This is the wheel body of a small inspection crawler, between a bought rubber tyre and a metal drive sleeve. Forty are needed a year.

Take the wheel's mid-plane as zero, outboard positive. The tyre is 65 mm across and 22 mm wide, and fits a 52 mm seat. Its two side walls are 3 mm thick and it is hollow between them. It must not creep sideways.

The sleeve has a hexagonal head, 14 mm across flats and 3 mm long, whose outer end lies at +11 mm. Behind it the sleeve is 12 mm round and reaches +4.7 mm.

A fixed bearing housing, 21 mm across, enters the wheel from inboard and ends at +4.5 mm. Keep 1 mm off it.

The wheel passes 0.14 N m. It takes 37 N in a hard landing, and 40 N when someone leans on the robot in a pipe. It runs in grit and puddles at 0 to 40 °C.

The housing fills the middle of the wheel from inboard, so the spokes and boss have to lie at the outboard face.

The boss is 22 mm across and 5 mm long. It ends at +6 mm, 1.5 mm clear of the housing. Its hexagonal pocket, 14.2 mm across flats and 3 mm deep, takes the torque on the sleeve's flats. The pocket's floor keeps the hub from coming off outward, and glue holds it the other way. At the hexagon's corners 2.8 mm of wall remains.

Five spokes, 6 mm wide and 4 mm thick, lead to a rim 52 mm across and 1.6 mm thick. Two 1 mm ribs on the rim stand just inside the tyre's side walls and stop it from creeping sideways. Seat and ribs are round and can't turn the tyre, so it is glued to the rim, and the glue passes the torque.

Printed in PETG on the spokes' outer face, rim and bore stand upright, and the layers run along the spokes. Only the pocket needs support.

The part in build123d (millimetres):

```python
"""Hub. Origin in the wheel's middle, +z outward."""

from build123d import *

PUSH_FIT = 0.2
TYRE_W = 22
TYRE_WALL = 3
RIM_D, RIM_WALL, RIM_RIB = 52, 1.6, 1
SPOKES, SPOKE_W, SPOKE_T = 5, 6, 4
HUB_BOSS_D = 22
HUB_BOSS_L = 5
SLEEVE_D = 12
SLEEVE_FLATS = 14
SLEEVE_HEAD = 3
HANGING = (Align.CENTER, Align.CENTER, Align.MAX)

r, half, bead = RIM_D / 2, TYRE_W / 2, TYRE_W / 2 - TYRE_WALL
with BuildPart() as hub:
    # Rim, with a rib behind each of the tyre's beads
    with BuildSketch(Plane.XZ):
        with Locations((r - RIM_WALL / 2, 0)):
            Rectangle(RIM_WALL, TYRE_W)
        for z in (-bead, bead - 3 * RIM_RIB):
            Polygon((r, z), (r + RIM_RIB, z + RIM_RIB), (r + RIM_RIB, z + 2 * RIM_RIB), (r, z + 3 * RIM_RIB), align=None)
    revolve()
    with BuildSketch(Plane.XY.offset(half)) as star:
        Circle(r - RIM_WALL / 2)
        Circle(r - RIM_WALL - 1, mode=Mode.SUBTRACT)
        Circle(HUB_BOSS_D / 2)
        with PolarLocations(0, SPOKES):
            Rectangle(r - RIM_WALL, SPOKE_W, align=(Align.MIN, Align.CENTER))
        fillet([v for w in star.faces()[0].inner_wires() for v in w.vertices()], 1.5)
    extrude(amount=-SPOKE_T)
    # Boss, with the pocket in which the sleeve's hexagon drives and retains it
    with Locations((0, 0, half)):
        Cylinder(HUB_BOSS_D / 2, HUB_BOSS_L, align=HANGING)
        Hole((SLEEVE_D + PUSH_FIT) / 2)
    with BuildSketch(Plane.XY.offset(half)):
        RegularPolygon((SLEEVE_FLATS + PUSH_FIT) / 2, 6, major_radius=False)
    extrude(amount=-SLEEVE_HEAD, mode=Mode.SUBTRACT)

result = hub.part
```
